An electrophoresis cell's lid carries its power sockets. One part, used on both ends of the acrylic core (2,000 a year), guides the lid. One copy also holds the terminals; the other lets hose nipples through.

Dimensions run out from the core's end face, up or down from its top, and across from the middle.

- Lid slot: 34.4 × 5 mm (8 mm at the nipples' end), centred 22 out. Catch the lid before it is 16 up, where the sockets meet the pins.
- Terminals: two inserts, 4 mm diameter and length, 8.5 out, 11 either side, 14.3 down. The 12 mm sockets reach 12 down.
- Wires: one over the end's rim; one from below in a 1.5 mm sleeve, 3.5 out, 5 across.
- Nipples: 8 mm, 42 and 72 down.
- Clamps: stay within 16 across below 17 down, and 13.5 below 25.
- Tray wall: 14 to 19 out, below 79 down. Against its inside stands a core guide, from 8 out: below 101 down, and below 85 beyond 15.5 across.
- Load: 100 N outward, 16 up.
- 300 V; buffer spills must drain.

This is a post, an open head and a tab in one piece. Moulding makes that shape affordable, and flame-retardant ABS suits a holder of 300 V terminals.

The post is 26 mm wide and 13 mm deep, inside the clamps and the tray's wall. It is a channel with 2.1 mm walls, open toward the core, which covers the sleeved wire. Two 8.5 mm holes pass the nipples, so one mould serves both ends.

The head is 39.2 mm wide and opens upward, formed by a slide. Its back wall stops 9.5 mm below the core's top to let the other wire in. Bosses take the inserts, a barrier about 2 mm thick parts the poles, and spills fall into a sump with two 3.5 mm drains. These sit 8 mm out, between the bosses and the barrier, and empty through the post's hollow, whose foot is 18 mm below the tray's rim. Beyond the post, at 17 mm out, they would open over the rim itself, and buffer could run down outside.

The tab rises nearly 19 mm above the core, so it enters the lid almost 3 mm before the sockets reach the pins. It is 32.5 mm wide and 4 mm thick, thinning to 2 mm at the tip. The barrier ties it back up to the head's top: 100 × 16.5 / (32.5 × 4² / 6) = 19 MPa.

The model, in OpenSCAD:

```openscad
// Lid guide. A hollow post over the anode's riser (the sleeved wire) or the hose nipples, an open head for the terminals, and the tab that leads the lid.
// x runs across from the middle, y up from the bench, with the core's top at TOP_Z = 119, and z out from the core's end face.
// A barrier parts the poles and props the tab; the head's back wall stops the sockets before a tipped lid bends the pins.

$fn = 96;
eps = 0.01;

SHEET = 5;
THICK = 6;  // cast acrylic
DRAFT = 0.6;
SHUT_OFF = 4;  // the lean of edges where a mould's halves close on each other
SIDES = [-1, 1];
FOOT_H = 2;
FLOOR_Z = FOOT_H + THICK;
CORE_H = 111;
TROUGH_L = 304;
TOP_Z = FLOOR_Z + CORE_H;
END_X = TROUGH_L / 2 + THICK;
PORTS_Z = [47, 77];  // heights of the two hose nipples
NIPPLE_D = 8;
POST_W = 26;
POST_Z = 22;
POST_T = 13;
GUIDE_WALL = 2.1;
GUIDE_R = 1;  // in the inside corners
HEAD_W = 39.2;
HEAD_Z = 102.5;
HEAD_T = 24;
KERB_Z = 109.5;
CHEEK_T = 5;
SHOULDER_Z = TOP_Z - 0.5;
SUMP_W = 31;
SUMP_Z = 98.5;
BOSS_D = 8;
DRAIN_D = 3.5;
DRAIN_AT = 8;  // over the post's hollow, which empties inside the tray's wall
BARRIER_T = 2.4;
DECK_Z = HEAD_Z + GUIDE_WALL;
TAB_W = 33;
TAB_TOP_W = 29;
TAB_Z = 138;
TAB_T = 4;
TAB_TOP_T = 2;
TAB_LEAD = 2.5;
POLE_X = 166.5;
POLE_Y = 11;
SLEEVE_D = 1.5;
RISER_X = 161.5;
RISER_Y = 5;
INSERT_D = 4;
INSERT_L = 4;

slope = tan(DRAFT);
tab = HEAD_T - TAB_T;

// The children and their mirror image about x = 0.
module mirrored() {
    children();
    mirror([1, 0, 0]) children();
}

// A convex outline, extruded and widening by the draft.
module drafted(h) {
    hull() {
        linear_extrude(eps) children();
        translate([0, 0, h]) linear_extrude(eps) offset(r = h * slope) children();
    }
}

// A profile of [z, y] points, extruded across the guide.
module across(width, center = true) {
    rotate([0, -90, 0]) linear_extrude(width, center = center) children();
}

// A frame that looks up along the guide from height y, with its own y through the thickness.
module upward(y) {
    translate([0, y, 0]) rotate([90, 0, 180]) children();
}

module rounded(r) {
    offset(r = r) offset(delta = -r) children();
}

module guide_blank() {
    // the right edge, from the foot to the tab's tip
    outline = [
        [POST_W / 2, POST_Z - 2 * GUIDE_R], [POST_W / 2, SUMP_Z],
        [SUMP_W / 2, SUMP_Z], [SUMP_W / 2, HEAD_Z],
        [HEAD_W / 2, HEAD_Z], [HEAD_W / 2, SHOULDER_Z],
        [TAB_W / 2, SHOULDER_Z], [TAB_W / 2, TOP_Z + SHEET],
        [TAB_TOP_W / 2, TAB_Z - 3], [TAB_TOP_W / 2 - TAB_LEAD, TAB_Z]
    ];
    difference() {
        across(HEAD_W + 2)
            polygon([
                [0, POST_Z], [HEAD_T, POST_Z + HEAD_T * tan(SHUT_OFF)],  // the post's open foot leans
                [HEAD_T, TAB_Z - HEAD_T * slope], [0, TAB_Z]
            ]);
        // the space beside each upright edge
        mirrored()
            for (i = [0 : len(outline) - 2]) {
                a = outline[i];
                b = outline[i + 1];
                if (b[1] > a[1])
                    translate([0, 0, -eps])
                        drafted(HEAD_T + eps)
                            rounded(i == 0 ? GUIDE_R : 0)
                                polygon([a, [HEAD_W, a[1]], [HEAD_W, b[1]], b]);
            }
    }
}

// The channel in the post, open toward the core and at the foot.
module post_hollow() {
    x = POST_W / 2 - GUIDE_WALL - GUIDE_R;
    z = POST_T - GUIDE_WALL - GUIDE_R;
    hull()
        mirrored()
            for (y = [POST_Z - GUIDE_R, SUMP_Z - GUIDE_R]) {
                translate([x, y, -eps]) cylinder(r = GUIDE_R, h = eps);
                translate([x - z * slope, y - z * slope, z]) sphere(r = GUIDE_R);
            }
}

// The floor plan of a room in the head.
module room(width, inset) {
    depth = tab - 0.2 - GUIDE_WALL - 2 * inset;
    translate([-width / 2 + GUIDE_WALL, GUIDE_WALL + inset])
        rounded(1) square([width - 2 * GUIDE_WALL, depth]);
}

// Holes down from the deck.
module deck_holes(places, diameter, depth) {
    upward(DECK_Z)
        for (place = places)
            translate([place[0], place[1], -depth])
                cylinder(d = diameter, h = depth + eps);
}

// The room in the guide's head, open upward: a sump with two drains, the bosses for the inserts, and the riser's hole.
module guide_well() {
    pole = POLE_X - END_X;
    cheek = tab - CHEEK_T;
    top = TAB_Z + 30;
    tip = HEAD_T - (TAB_T + TAB_TOP_T) / 2;
    sump_h = HEAD_Z - SUMP_Z;

    upward(SUMP_Z + GUIDE_WALL)
        difference() {
            drafted(sump_h) room(SUMP_W, 0.1);
            for (side = SIDES)
                translate([side * POLE_Y, pole, -eps])
                    cylinder(r1 = BOSS_D / 2 + sump_h * slope, r2 = BOSS_D / 2, h = sump_h + 3 * eps);
        }
    upward(DECK_Z) drafted(top - DECK_Z) room(HEAD_W, 0);

    across(2 * HEAD_W)
        polygon([
            [-1, KERB_Z], [cheek, KERB_Z], [cheek + 0.3, TOP_Z + SHEET], [tab, TOP_Z + SHEET],
            [tip, TAB_Z], [tip + 0.5, top], [-1, top]
        ]);

    deck_holes([for (side = SIDES) [side * POLE_Y, pole]], INSERT_D, INSERT_L + 0.5);
    deck_holes([for (side = SIDES) [side * RISER_Y, DRAIN_AT]], DRAIN_D, DECK_Z - SUMP_Z + 0.5);
    deck_holes([[-RISER_Y, RISER_X - END_X]], SLEEVE_D - 0.1, DECK_Z - SUMP_Z + 0.5);
}

module barrier() {
    low = SUMP_Z + 1;
    top = BARRIER_T / 2 - (SHOULDER_Z - SUMP_Z) * slope;
    linear_extrude(tab + 1)
        polygon([[BARRIER_T / 2, low], [top, SHOULDER_Z], [-top, SHOULDER_Z], [-BARRIER_T / 2, low]]);
}

difference() {
    guide_blank();

    // the post is thinner than the head
    front = HEAD_T + 2 * GUIDE_R;
    across(2 * HEAD_W)
        rounded(GUIDE_R)
            polygon([
                [POST_T, POST_Z - 2 * GUIDE_R], [front, POST_Z - 2 * GUIDE_R],
                [front, SUMP_Z + front * slope], [POST_T, SUMP_Z + POST_T * slope]
            ]);

    // the tab thins toward its tip
    across(2 * HEAD_W)
        polygon([
            [HEAD_T, TOP_Z + SHEET], [HEAD_T + 1, TOP_Z + SHEET],
            [HEAD_T + 1, TAB_Z], [HEAD_T - (TAB_T - TAB_TOP_T) / 2, TAB_Z]
        ]);

    // leads a clamp under the head
    mirrored()
        translate([-SUMP_W / 2, 0, 0])
            across(HEAD_W - SUMP_W / 2, center = false)
                polygon([[tab, HEAD_Z], [tab + 2 * TAB_T, HEAD_Z], [tab + 2 * TAB_T, HEAD_Z + 2 * 3]]);

    post_hollow();
    for (z = PORTS_Z)
        translate([0, z, POST_T / 2])
            cylinder(r = NIPPLE_D / 2 + 0.25, h = POST_T / 2 + eps);
    guide_well();
}
barrier();
```
